Housing of a hollow, motor-driven rotary table that stands on a shelf. Datum: table axis, shelf top; mm.
- Shelf: M6 threads on a 70 square.
- Crossed-roller bearing, sealed on both sides, 66 outside, at height 12–20, fitted from below. A retainer, 80.6 × 3.5, clamps its outer ring with six M3 on a 72 circle.
- Table: 59 diameter where it leaves the housing, 70 diameter from height 23.5.
- Ring gear, 69.6 over its teeth, below the bearing. Pinion, 15.2 over its teeth, at x 40.8, up to height 8.
- Gear case closes the underside: M4 at (40.8, ±24) and (64.8, ±16), 4 mm dowels at (53.3, ±22).
- Home sensor on top: M3 at x 58.5 and 66.5, y 6; its 3 mm lead, sleeved to 6, drops at (47, 31.5).
- Grease must stay in.
- Loads: 50 N on the table, 190 N at the teeth.
- 100 a year.

Bearing seat and gear chamber must share one axis, so both are bored from below in one clamping, in a block of 6061-T6.

The bearing goes up against a lip bored 60, which leaves a 0.5 gap round the table. That gap is too wide to hold grease; the bearing's own seals keep it in at the top. Its seat ends 0.15 short of the ring's lower face, so the retainer presses on the bearing before it lands on the housing. The chamber below is 81 wide, just clear of the retainer, and a 22 pocket, 9 high, makes room for the pinion.

The flange is 12 thick and 85 square, with a nose toward the motor for the gear case and the home sensor. The boss above it rises to 23, 0.5 under the table. Its corners are scalloped at 7.5 radius round the M6 heads. At the middle of the three sides without the nose, only 2 of wall is left beside the chamber.

CAD program (CadQuery, mm):

```python
"""Rotary housing."""

import math
import cadquery as cq

EDGE = 0.5  # edge chamfers and lead-ins
DOWEL = (4, 12)
DOWEL_LEAD = 0.3
HOUSING_W = 58
HOUSING_CORNER = 1
HOME_LEAD_D = 3
PCLIP_T = 1
ROTARY_W, ROTARY_FLANGE_T, ROTARY_H, ROTARY_HOLES, SCALLOP_R = 85, 12, 23, 70, 7.5
MODULE = 0.8
PINION_TEETH = 17
GEAR_TEETH = 85
MOTOR_OFFSET = MODULE * (PINION_TEETH + GEAR_TEETH) / 2
ROLLER_D = 66
ROLLER_W = 8
CHAMBER_D, LIP_D, PINION_ROOM_D, PINION_ROOM_H = 81, 60, 22, 9
RETAINER_PCD = 72
RETAINER_GAP = 0.15  # its rim lands on the housing while the steel is still elastic
OUTER_SEAT_AT = ROTARY_FLANGE_T + RETAINER_GAP
CASE_SCREWS, CASE_DOWELS = [(0, -24), (24, -16), (24, 16), (0, 24)], [(12.5, -22), (12.5, 22)]  # from the motor's axis
HOME_R = 62.5
HOME_SENSOR_HOLES = 8
HOME_SENSOR_HOLE_Y = 6
HOME_LEAD_X = 47
HOME_LEAD_HOLE = 5.5
HOME_LEAD_Y = HOUSING_W / 2 + PCLIP_T + HOME_LEAD_D / 2
PITCH = {3: 0.5, 4: 0.7}
CLEARANCE = {6: 6.6}
REAM_STOCK, REAM_ROOM = 0.2, 1  # a reamed hole is drilled so much smaller and deeper


def tapped(part, size, at, thread):
    """Tapped holes; a blind one is drilled two pitches deeper."""
    part = part.pushPoints(at).hole(size, thread)
    return part.pushPoints(at).hole(size - PITCH[size], thread + 2 * PITCH[size])


def press_holes(part, dowel, at):
    """Reamed H7; the dowels are pressed to their floor."""
    d, length = dowel
    part = part.pushPoints(at).cskHole(d, d + 2 * DOWEL_LEAD, 90, length / 2)
    return part.pushPoints(at).hole(d - REAM_STOCK, length / 2 + REAM_ROOM)


def pair(apart, middle=0):
    return [middle - apart / 2, middle + apart / 2]


def ring(d, angles):
    return [(d / 2 * math.cos(math.radians(a)), d / 2 * math.sin(math.radians(a))) for a in angles]


def by_motor(points):
    return [(MOTOR_OFFSET + x, y) for x, y in points]


def from_above(z):
    return cq.Workplane("XY", origin=(0, 0, z))


def from_below(z):
    return cq.Workplane(cq.Plane(origin=(0, 0, z), xDir=(1, 0, 0), normal=(0, 0, -1)))


SIX = range(30, 360, 60)


def make_rotary_flange():
    half, nose = ROTARY_W / 2, MOTOR_OFFSET + HOUSING_W / 2
    return (
        cq.Workplane("XY")
        .polyline([(-half, -half), (half, -half), (nose, -HOUSING_W / 2), (nose, HOUSING_W / 2), (half, half), (-half, half)])
        .close()
        .extrude(ROTARY_FLANGE_T)
        .edges("|Z and <X")
        .chamfer(HOUSING_CORNER)
    )


def make_rotary_boss():
    """Scalloped round the four screw heads."""
    apart = ROTARY_HOLES + 2 * SCALLOP_R
    scallops = (
        cq.Workplane("XY")
        .rarray(apart, apart, 2, 2)
        .rect(4 * SCALLOP_R, 4 * SCALLOP_R)
        .extrude(ROTARY_H)
        .edges("|Z")
        .fillet(SCALLOP_R)
    )
    return cq.Workplane("XY").rect(ROTARY_W, ROTARY_W).extrude(ROTARY_H).cut(scallops)


def make_rotary_housing():
    lip = ROTARY_FLANGE_T + ROLLER_W
    housing = make_rotary_flange().union(make_rotary_boss())
    housing = housing.faces("<Z or >Z").edges().chamfer(EDGE)

    bore = (
        cq.Workplane("XZ")
        .polyline([
            (0, 0),
            (CHAMBER_D / 2, 0),
            (CHAMBER_D / 2, OUTER_SEAT_AT),
            (ROLLER_D / 2 + EDGE, OUTER_SEAT_AT),
            (ROLLER_D / 2, OUTER_SEAT_AT + EDGE),
            (ROLLER_D / 2, lip),
            (LIP_D / 2, lip),
            (LIP_D / 2, ROTARY_H),
            (0, ROTARY_H),
        ])
        .close()
        .revolve(360, (0, 0, 0), (0, 1, 0))
    )
    pinion_room = cq.Workplane("XY", origin=(MOTOR_OFFSET, 0, 0)).circle(PINION_ROOM_D / 2).extrude(PINION_ROOM_H)
    housing = housing.cut(bore).cut(pinion_room)

    # shelf screws, sensor lead and home sensor
    housing = (
        housing.copyWorkplane(from_above(ROTARY_FLANGE_T))
        .rarray(ROTARY_HOLES, ROTARY_HOLES, 2, 2)
        .hole(CLEARANCE[6], ROTARY_FLANGE_T)
        .pushPoints([(HOME_LEAD_X, HOME_LEAD_Y)])
        .cskHole(HOME_LEAD_HOLE, HOME_LEAD_HOLE + 2 * EDGE, 90, ROTARY_FLANGE_T)
    )
    housing = tapped(housing, 3, [(x, HOME_SENSOR_HOLE_Y) for x in pair(HOME_SENSOR_HOLES, HOME_R)], 7.5)

    # retainer
    housing = tapped(housing.copyWorkplane(from_below(OUTER_SEAT_AT)), 3, ring(RETAINER_PCD, SIX), 7.5)

    # gear case and its dowels
    housing = tapped(housing.copyWorkplane(from_below(0)), 4, by_motor(CASE_SCREWS), 8.5)
    return press_holes(housing, DOWEL, by_motor(CASE_DOWELS))


result = make_rotary_housing()
```
